A servo's angle sensor must be held against its seat without play, by at least 5 N; this part does that, 10,000 times a year. The sensor is a 9.5 mm square body whose centre lies 6.4 mm from the line of two M1.6 screws, themselves 7.8 mm apart. Its back lies 0.15 mm deeper than the face that the screws pull against. If the sensor's blade misses its slot at assembly, the body stands about 1.5 mm off its seat, so that the screws can't be drawn home, and presses the part flat. The part must recover afterwards; a stiff flat plate under the same screws then backs it. The pocket is 12.6 mm wide. The sensor's terminals stand 9.65 mm from the screw line, and on the other side a 12 mm motor is centred 8.55 mm away.

Two screws on one side and a body on the other suggest a leaf spring. It is stamped from 0.3 mm spring stainless, with a bar for the screws and a tongue for the sensor.

The bar is 12.2 x 4.3 mm, which leaves 0.2 mm to each pocket wall and 0.4 mm to the motor. The tongue is 4.4 mm wide and ends 8.6 mm from the screw line, past the sensor's centre and 1 mm short of its terminals.

A slight bend 2.9 mm out lifts the tip the 0.15 mm to the sensor's back. That is its seated shape; it is made with 2.2° more bend, so the free 5.7 mm is sprung by 0.22 mm. With 3EI/L³ = 30 N/mm, that presses with about 7 N. Pressed flat, the tip moves 0.37 mm in all and the steel reaches about 1,000 MPa. Hard-rolled 301 stands that, and the plate prevents more.

CAD program (FreeCAD, mm):

```python
"""Retainer. A leaf spring: the bar is screwed to the case, and the tongue bears on the potentiometer's back."""

import math

import FreeCAD as App
import Part
from FreeCAD import Vector

CLEAR_D = 1.8
RETAINER_T, RETAINER_W, RETAINER_BAR, RETAINER_R, TONGUE_W, TONGUE_LENGTH = 0.3, 12.2, 4.3, 0.7, 4.4, 8.6
TONGUE_BEND = 2.9
TONGUE_BEND_R = 2.0
TONGUE_RISE = 0.15
RETAINER_X = 3.9


def retainer_plan(height):
    bar = Part.makeBox(RETAINER_W, RETAINER_BAR, height, Vector(-RETAINER_W / 2, -RETAINER_BAR / 2, 0))
    tongue = Part.makeBox(TONGUE_W, TONGUE_LENGTH, height, Vector(-TONGUE_W / 2, 0, 0))
    plan = bar.fuse(tongue).removeSplitter()
    corners = [e for e in plan.Edges if e.BoundBox.ZLength > height / 2]
    return plan.makeFillet(RETAINER_R, corners)


def bend(x, z, radius):
    """Start, middle and end of the arc that rounds the bend at height z."""
    angle = math.atan2(TONGUE_RISE, TONGUE_LENGTH - TONGUE_BEND)
    t = radius * math.tan(angle / 2)
    start = Vector(x, TONGUE_BEND - t, z)
    middle = start + Vector(0, radius * math.sin(angle / 2), radius * (1 - math.cos(angle / 2)))
    end = Vector(x, TONGUE_BEND + t * math.cos(angle), z + t * math.sin(angle))
    return start, middle, end


x = -RETAINER_W
low = bend(x, 0, TONGUE_BEND_R + RETAINER_T)
high = bend(x, RETAINER_T, TONGUE_BEND_R)
back_low = Vector(x, -RETAINER_BAR / 2, 0)
back_high = Vector(x, -RETAINER_BAR / 2, RETAINER_T)
tip_low = Vector(x, TONGUE_LENGTH, TONGUE_RISE)
tip_high = Vector(x, TONGUE_LENGTH, TONGUE_RISE + RETAINER_T)
side = Part.Wire([
    Part.LineSegment(back_low, low[0]).toShape(),
    Part.Arc(*low).toShape(),
    Part.LineSegment(low[2], tip_low).toShape(),
    Part.LineSegment(tip_low, tip_high).toShape(),
    Part.LineSegment(tip_high, high[2]).toShape(),
    Part.Arc(*high[::-1]).toShape(),
    Part.LineSegment(high[0], back_high).toShape(),
    Part.LineSegment(back_high, back_low).toShape(),
])
plate = Part.Face(side).extrude(Vector(2 * RETAINER_W, 0, 0))
plate = plate.common(retainer_plan(RETAINER_T + TONGUE_RISE + 1))
for hole_x in (-RETAINER_X, RETAINER_X):
    plate = plate.cut(Part.makeCylinder(CLEAR_D / 2, RETAINER_T + 2, Vector(hole_x, 0, -1)))

result = plate.removeSplitter()
Part.show(result)
```
